- Closes the top of a robotic mower's shell; carries lid and stop button. Sun and rain, 20,000 a year.
- Datum: x from rear axle to tail, y right, z from ground.
- Outer face: sphere of radius 2,130, crown (55, 0, 239).
- Shell opening: about 422 × 296, its line given, with a ledge 3 under the face, 16 wide and cut away 3.5 clear of the stop button's outline, and a rounded inner corner. Screw seats 14 under the face at (−316, ±46), (−238, ±57), (−95, ±111), (37, ±137).
- Lid: 3 thick, x −152 to 22.5, 126 wide; knuckle 42 wide on a 3 × 50 pin at x −160, z 221.3, joined to the lid by a goose neck as wide, with an arm 3.8 thick; opens 100°. The hand reaches a knob below it.
- Stop button: 37 × 96, centre x 44.5, travel 5, lower edge at z 232.5; two 7 mm posts at y ±38, with 11 mm washers that end its rise at z 220; springs 10.4 across, up to 10 N together.
- Coloured insert, 36 × 4.4, at x −297.

ASA stands the sun, and one moulding can hold all the seats in line. The panel is 3 mm thick, so on its ledge its face lies on the sphere, with 0.5 of gap round the edge. The shell's rim stands above it, by about 2 at the nose and up to 12 at the rear corners. A 1 mm chamfer underneath clears the ledge's rounded corner.

Eight bosses reach down to the shell's seats and take screws from below, so none shows on top.

The lid lies in a recess on a step about 6 wide, and overlaps it by 5; inside it the panel is open for the hand. Two cheeks, 3 thick, hold the pin on either side of the knuckle, and a slanted face stops the lid at 100°. Slides form the pin's holes.

The button sinks into a well with its floor at z 227.5, so its edge lands there after 5 mm. Two guides with 7.7 bores reach down to z 220; the washers meet their lower ends, and the springs stand on the floor above. A 6 mm hole between them drains rain.

The model, in CadQuery:

```python
"""Top panel."""

import math
import cadquery as cq


def paired(*corners):
    """A whole outline from the corners (x, y, radius) of its right half."""
    return [*corners, *((c[0], -c[1], *c[2:]) for c in reversed(corners))]


WALL = 3
UP = cq.Vector(0, 0, 1)
SIDES = (-1, 1)
PILOT = 2.8
BOSS = 7.6
RIM = [
    (-357, 0), (-357, 14), (-356, 26), (-353, 37), (-347, 48), (-338, 57), (-323, 63), (-304, 66),
    (-280, 70), (-250, 74), (-214, 78), (-178, 81), (-152, 82), (-138, 86), (-125, 102), (-109, 122),
    (-94, 141), (-81, 152), (-64, 158), (-42, 158), (-10, 157), (20, 157), (43, 156), (60, 149), (71, 133),
    (78, 110), (82, 80), (84, 42), (85, 0),  # the tail from here on
]
SAMPLES = [4, 8, 8, 5, 3, 3, 6, 4, 6, 6, 5, 3, 3, 3, 3, 3, 4, 4, 3, 3, 3, 3, 5, 5, 3, 3, 3, 3]  # points from one station to the next
PATCHES = (0, 4, 8, 12, 18, 23, 28)  # stations at which one face ends and the next begins
DOME_X, DOME_Z, DOME_R = 55, 239, 2130  # top panel and lid lie on one sphere
RIM_W = 9
GAP = 0.5
PANEL_CHAMFER = 1  # under the top panel's edge; it clears the ledge's blend
PANEL_SCREWS = [(-316, 46), (-238, 57), (-95, 111), (37, 137)]
PANEL_BOSS = 14
DASH_X, DASH_L, DASH_W = -297, 36, 4.4
LID = paired((-152, 30, 22), (-128, 55, 26), (22.5, 63, 26))
LID_HINGE = (-160, 221.3)
LID_OPEN = 100
NECK_W = 42
NECK_ARM = 1.9
LID_PIN = 3
LID_PIN_L = 50
STOP = paired((26, 48, 14), (63, 48, 14))
STOP_X = 44.5
STOP_FLOOR = 227.5
STOP_GUIDE_Y, STOP_GUIDE_Z = 38, STOP_FLOOR - 7.5  # pressed at one end, the button lands at 3.1 degrees, before its posts cock at 4.2
STOP_DRAIN = 6


def tan(degrees):
    return math.tan(math.radians(degrees))


def both(*points):
    """The points and their mirror images on the other side of the mower."""
    return [(p[0], s * p[1]) for p in points for s in SIDES]


def pin(at, d, z0, z1, draft):
    """A round along z, d across at z0, that grows by its draft toward z1."""
    h = z1 - z0
    return cq.Solid.makeCone(d / 2, d / 2 + h * tan(draft), h, cq.Vector(*at, z0), UP)


def pilot(at, d, z0, z1):
    """A cored hole for a thread-forming screw, d across at its mouth z0."""
    return pin(at, d, z0, z1, -0.55)


def contour(corners, z, inset=0.0):
    """A closed convex outline through corners (x, y, radius), drawn in by inset."""
    points = [cq.Vector(x, y) for x, y, _ in corners]
    runs = []
    for k, p in enumerate(points):
        a = (points[k - 1] - p).normalized()
        b = (points[(k + 1) % len(points)] - p).normalized()
        inward, half = (a + b).normalized(), a.getAngle(b) / 2
        p = p + inward * (inset / math.sin(half))
        r = corners[k][2] - inset
        reach = r / math.tan(half)
        runs.append((p + a * reach, p + inward * (r / math.sin(half) - r), p + b * reach))
    wire = cq.Workplane("XY", origin=(0, 0, z)).moveTo(runs[-1][2].x, runs[-1][2].y)
    for start, middle, end in runs:
        wire = wire.lineTo(start.x, start.y).threePointArc(middle, end)
    return wire.close()


def prism(corners, z0, z1, inset=0.0, draft=0.0):
    """The outline from z0 to z1, drawn in by inset at z0; it narrows by its draft toward z1."""
    start = contour(corners, z0, inset)
    if not draft:
        return start.extrude(z1 - z0)
    end = contour(corners, z1, inset + (z1 - z0) * tan(draft))
    return cq.Workplane(obj=cq.Solid.makeLoft([start.val(), end.val()], True))


def dome_z(x, y):
    return DOME_Z - DOME_R + math.sqrt(DOME_R ** 2 - (x - DOME_X) ** 2 - y * y)


def dome(depth=0.0):
    """All that lies more than depth under the top panel's face."""
    r, centre_z = DOME_R - depth, DOME_Z - DOME_R
    y, z = r * math.sin(0.1), r * math.cos(0.1)
    return (
        cq.Workplane("YZ", origin=(DOME_X, 0, centre_z))
        .moveTo(-y, DOME_R - 120)
        .lineTo(y, DOME_R - 120)
        .lineTo(y, z)
        .threePointArc((0, r), (-y, z))
        .close()
        .revolve(19, (0, 0), (1, 0))
        .rotate((DOME_X, 0, centre_z), (DOME_X, 1, centre_z), -14)
    )


def mirrored(p):
    return cq.Vector(p.x, -p.y, p.z)


def line_of(controls):
    """Points along the cubic B-spline that the stations steer."""
    c = [mirrored(controls[1]), *controls, mirrored(controls[-2]), mirrored(controls[-3])]
    spots = [(k, i / n) for k, n in enumerate(SAMPLES) for i in range(n)] + [(len(SAMPLES), 0)]
    return [
        (c[k] * (1 - t) ** 3 + c[k + 1] * (3 * t ** 3 - 6 * t * t + 4) + c[k + 2] * (3 * t + 3 * t * t - 3 * t ** 3 + 1) + c[k + 3] * t ** 3) * (1 / 6)
        for k, t in spots
    ]


def outward(line):
    long = [mirrored(line[1]), *line, mirrored(line[-2])]
    return [UP.cross((q - p).normalized() + (r - q).normalized()).normalized() for p, q, r in zip(long, long[1:], long[2:])]


def patches(line):
    """The line as a few splines that run smoothly into each other and into their mirror images."""
    knots = [k + i / n for k, n in enumerate(SAMPLES) for i in range(n)] + [len(SAMPLES)]
    long, at = [mirrored(line[1]), *line, mirrored(line[-2])], [-knots[1], *knots, 2 * knots[-1] - knots[-2]]
    slopes = [(long[i + 2] - long[i]) * (1 / (at[i + 2] - at[i])) for i in range(len(line))]
    joints = [knots.index(k) for k in PATCHES]
    return [
        cq.Edge.makeSpline(line[a:b + 1], tangents=[slopes[a], slopes[b]], parameters=knots[a:b + 1], scale=False)
        for a, b in zip(joints, joints[1:])
    ]


def stop_well(depth):
    return prism(STOP, STOP_FLOOR - depth, 245, -0.5 - depth, -1)


def lid_well(depth):
    """The step that the lid rests on, grown by depth."""
    return prism(LID, 205, 245, -0.6 - 0.8 * depth, -1).cut(dome(WALL + depth))


def neck_slot(x0, x1):
    return cq.Workplane("XY", origin=(x0, 0, 205)).box(x1 - x0, NECK_W + 2, 40, centered=(False, True, False))


def hinge_cheeks():
    x, z = LID_HINGE
    return (
        cq.Workplane("XZ", origin=(0, -NECK_W / 2 - 0.4, 0))
        .polyline([(x - 8, z + 4.5), (x - 3.6, z - 4), (x + 3.6, z - 4), (x + 4.2, z + 5.5)])
        .close()
        .extrude(3)
        .edges("|Y")
        .edges("<Z")
        .fillet(3.5)
        .mirror("XZ", union=True)
    )


def lid_stop():
    """The goose neck's arm lies flat against it when the lid is open."""
    (x, z), past = LID_HINGE, LID_OPEN - 90
    face = [(x + d, z + d * tan(past) + NECK_ARM / math.cos(math.radians(past))) for d in (4.2, 6.2)]
    return (
        cq.Workplane("XZ", origin=(0, NECK_W / 2 + 1, 0))
        .polyline([*face, (x + 6.2, z + 6), (x + 4.2, z + 6)])
        .close()
        .extrude(NECK_W + 2)
    )


rim = line_of([cq.Vector(x, y, 180) for x, y in RIM])
half = patches([p - n * (RIM_W + 1 + GAP) for p, n in zip(rim, outward(rim))])
edge = cq.Wire.assembleEdges([*half, *(e.mirror("XZ") for e in half)])

panel = cq.Workplane("XY").add(edge).toPending().extrude(70).intersect(dome()).cut(dome(WALL))
panel = panel.faces("%SPHERE").faces("<Z").edges().chamfer(PANEL_CHAMFER)

panel = panel.union(lid_well(WALL).intersect(dome(1))).union(stop_well(2).intersect(dome(1.2)))
dash = cq.Workplane("XY", origin=(DASH_X, 0, 190)).rect(DASH_L, DASH_W).extrude(40).edges("|Z").fillet(DASH_W / 2 - 0.3)
panel = panel.cut(lid_well(0)).cut(stop_well(0)).cut(dash)

# through the step; it is open to the front for the goose neck
panel = (
    panel.cut(prism(LID, 205, 245, 5))
    .cut(neck_slot(LID[0][0] - 0.8, -140))
    .cut(neck_slot(LID[0][0] - 4, LID[0][0]).intersect(dome(WALL)))
)

# bosses, hinge cheeks, the open lid's stop and the stop button's guides
panel = panel.union(lid_stop())
for p in both(*PANEL_SCREWS):
    panel = panel.union(cq.Workplane(obj=pin(p, BOSS, dome_z(*p) - PANEL_BOSS, dome_z(*p) - 1.3, 0.6)))
panel = panel.union(hinge_cheeks())
for p in both((STOP_X, STOP_GUIDE_Y)):
    panel = panel.union(cq.Workplane(obj=pin(p, 11, STOP_GUIDE_Z, STOP_FLOOR - 1, 1)))

for p in both(*PANEL_SCREWS):
    panel = panel.cut(cq.Workplane(obj=pilot(p, PILOT, dome_z(*p) - PANEL_BOSS, dome_z(*p) - WALL)))
under_stop = cq.Workplane("XY", origin=(0, 0, 215))
panel = panel.cut(under_stop.pushPoints(both((STOP_X, STOP_GUIDE_Y))).circle(7.7 / 2).extrude(STOP_FLOOR - 215))
drain = cq.Workplane("XY", origin=(STOP_X, 0, 215)).circle(STOP_DRAIN / 2).extrude(STOP_FLOOR - 215)
hinge_pin = cq.Workplane("XZ", origin=(LID_HINGE[0], LID_PIN_L / 2, LID_HINGE[1])).circle(LID_PIN / 2).extrude(LID_PIN_L)
panel = panel.cut(drain).cut(hinge_pin)

result = panel
```
